The smoked acrylic radome on a survey boat's roof needs something to be screwed to along its short front wall. That wall is 5.5 mm thick and leans back 34 degrees from upright; its flat part is about 170 mm wide at the foot. Two tapping screws, 4.8 x 19 mm, go in square to the wall, 96 mm apart and 26 mm up its outer face from the roof. The roof is flat polypropylene, and the joint to it must last in sun and spray. Wind may load each screw with 50 N. One per boat makes six a year.

With a polypropylene roof below, a polypropylene bar can be welded down, and no hole is made in the roof. Six a year suits bevelled bar, sawn to length and drilled.

The front face leans at the wall's 34 degrees, so the acrylic lies flat on it and is not bent when the screws pull up. The bar is 45 mm high, 40 wide on top and about 70 at the foot, which gives a broad base to weld. It is 126 mm long: the screw pitch plus 15 mm beyond each screw, which keeps it out of the radome's rounded corners.

The pilot holes are 3.8 mm and run square to the sloping face, 17 mm deep. Behind the 5.5 mm wall a screw has 13.5 mm left to bite, so its tip never reaches the bottom. That is ample for 50 N.

CAD program (FreeCAD, mm):

```python
"""Front coaming."""

import math
import FreeCAD as App
import Part
from FreeCAD import Vector

ROOT = 0.02  # gap between the radome's wall and the bar's sloping face, measured level
RADOME_FRONT_LEAN = 34
RADOME_WALL = 5.5
RADOME_SCREW_UP = 26
RADOME_PITCH = 96
COAMING_HIGH, COAMING_TOP = 45, 40


def tan(degrees):
    return math.tan(math.radians(degrees))


def unit(degrees):
    return math.cos(math.radians(degrees)), math.sin(math.radians(degrees))


def row(count, pitch):
    return [(k - (count - 1) / 2) * pitch for k in range(count)]


def drill(piece, places, diameter, depth):
    """Holes into the piece that is being built, down from each place."""
    hole = Part.makeCylinder(diameter / 2, depth, Vector(0, 0, -depth))
    return piece.cut([hole.transformed(place.toMatrix()) for place in places])


def coaming_section(lean):
    foot = RADOME_WALL / unit(lean)[0] + ROOT
    top = foot + COAMING_HIGH * tan(lean)
    return [(foot, 0), (top + COAMING_TOP, 0), (top + COAMING_TOP, COAMING_HIGH), (top, COAMING_HIGH)]


lean, count = RADOME_FRONT_LEAN, 2
half = (count - 1) * RADOME_PITCH / 2 + 15

points = [Vector(-half, y, z) for y, z in coaming_section(lean)]
section = Part.Face(Part.makePolygon(points + points[:1]))
bar = section.extrude(Vector(2 * half, 0, 0))

tilt = App.Placement(Vector(0, 0, 0), App.Rotation(Vector(1, 0, 0), 90 - lean))
places = [
    tilt * App.Placement(Vector(x, RADOME_SCREW_UP, -RADOME_WALL), App.Rotation())
    for x in row(count, RADOME_PITCH)
]
bar = drill(bar, places, 3.8, 17)

result = bar
Part.show(result)
```
